- Leads four wires out of a small servo's aluminium case, keeps splashes out and stops a tug from reaching the solder joints.
- Datum: centre of the slot, on the case's outer end face.
- Slot: 4.6 mm wide, 4.2 mm high, through a 1.2 mm wall. It is closed from below by a cover, so the part can be slid in sideways.
- Behind the wall: free space 6.4 mm wide and 1.8 mm deep, from 1.6 mm below the centre to 3.4 mm above it. Lower down the cover fills the space beside the slot.
- Wires: two of 1.4 mm for power, two of 1.3 mm for the command.
- Outside, 8 mm is free beyond the end face.
- Grease inside, mud and water outside; 3,000 a year.

Sealing and gripping both call for something soft that the case can squeeze, and grease rules out rubbers that swell in oil. I mould it in nitrile.

The neck is 4.9 x 4.5 mm, 0.3 mm larger than the slot each way, so closing the case presses it onto the wall and the wires. Outside, a 7.4 x 5.5 mm flange covers the slot's edges. Inside, a 1.2 mm thick lip hooks 0.9 mm behind the wall at the top and both sides, and resists a pull; below the joint it stays as narrow as the slot.

The wires pass in two pairs, power above command, 1.8 mm apart, through holes of their own size. A sleeve 3.7 mm long supports them where they bend, and it tapers slightly toward its end.

The squeeze alone doesn't stop a tug. Above and below a pair of holes the neck has 4.5 - 1.4 - 1.3 = 1.8 mm of rubber, which the slot squeezes by 0.3 mm, or 17%: about 0.7 MPa in nitrile of 4 MPa. On the power pair's 10.6 mm² in the neck, at a friction of 0.5, that holds about 4 N, and a hand easily pulls 20 N. So before they are soldered, I have the wires glued into the lip and neck with cyanoacrylate, over 2.4 mm: each is pulled in that much too far, wetted behind the lip and drawn back. The power pair then has 21 mm² of glue, which 20 N loads to 1 MPa. The lip passes the pull to the wall through 1.2 x (4.6 + 2 x 3.7) = 14.4 mm² of rubber, at 1.4 MPa. Nitrile bears that, but the 0.7 mm of it between wire and slot gives by about as much, so the wires get 1 mm of slack to the pads. I ask for leads with PVC insulation, as this glue doesn't hold on silicone.

The mould parts at the back of the flange, with four core pins for the holes. The lip is undercut, but rubber strips out.

CAD program (CadQuery, mm):

```python
"""Grommet. Z runs outward along the leads from the case's end face; Y is the servo's height."""

import cadquery as cq

BOTTOM_SEAM_Z = 2.5
WALL = 1.2
GROMMET_Z, FLANGE, FLANGE_T, FLANGE_R, FLANGE_ROUND = 4.1, (7.4, 5.5), 1.5, 0.8, 0.4
SLEEVE, SLEEVE_L, SLEEVE_R, SLEEVE_TAPER = (5.3, 4.5), 3.7, 1.2, 0.1
NECK, NECK_SQUEEZE, GROMMET_LIP, GROMMET_LIP_T, WIRE_PITCH = (4.6, 4.2), 0.3, 0.9, 1.2, 1.8  # NECK is the slot in the case
POWER_WIRE = 1.4
SIGNAL_WIRE = 1.3
UPWARD = (True, True, False)


def level(z, y=0):
    return cq.Workplane("XY", origin=(0, y, z))


def sleeve_section(taper):
    return (
        cq.Sketch()
        .rect(SLEEVE[0] - 2 * taper, SLEEVE[1] - 2 * taper)
        .vertices()
        .fillet(SLEEVE_R - taper)
    )


def wire_row(side):
    """The power pair lies above the command pair."""
    return [(x * WIRE_PITCH / 2, side * WIRE_PITCH / 2) for x in (-1, 1)]


flange = (
    level(0)
    .box(*FLANGE, FLANGE_T, centered=UPWARD)
    .edges("|Z")
    .fillet(FLANGE_R)
    .faces(">Z")
    .edges()
    .fillet(FLANGE_ROUND)
)
sleeve = (
    level(FLANGE_T)
    .placeSketch(
        sleeve_section(0),
        sleeve_section(SLEEVE_TAPER).moved(cq.Location((0, 0, SLEEVE_L))),
    )
    .loft()
)

# the case squeezes the neck, which seals it; the four wires are glued into neck and lip, and the lip hooks behind the wall at the top and on both sides
neck = level(-WALL).box(NECK[0] + NECK_SQUEEZE, NECK[1] + NECK_SQUEEZE, WALL, centered=UPWARD)
lip = (
    level(-WALL - GROMMET_LIP_T)
    .box(*NECK, GROMMET_LIP_T, centered=UPWARD)
    .union(
        level(-WALL - GROMMET_LIP_T, BOTTOM_SEAM_Z - GROMMET_Z).box(
            NECK[0] + 2 * GROMMET_LIP,
            GROMMET_Z + NECK[1] / 2 + GROMMET_LIP - BOTTOM_SEAM_Z,
            GROMMET_LIP_T,
            centered=(True, False, False),
        )
    )
)

result = (
    flange.union(sleeve)
    .union(neck)
    .union(lip)
    .faces(">Z")
    .workplane(origin=(0, 0, 0))
    .pushPoints(wire_row(1))
    .hole(POWER_WIRE)
    .pushPoints(wire_row(-1))
    .hole(SIGNAL_WIRE)
)
```
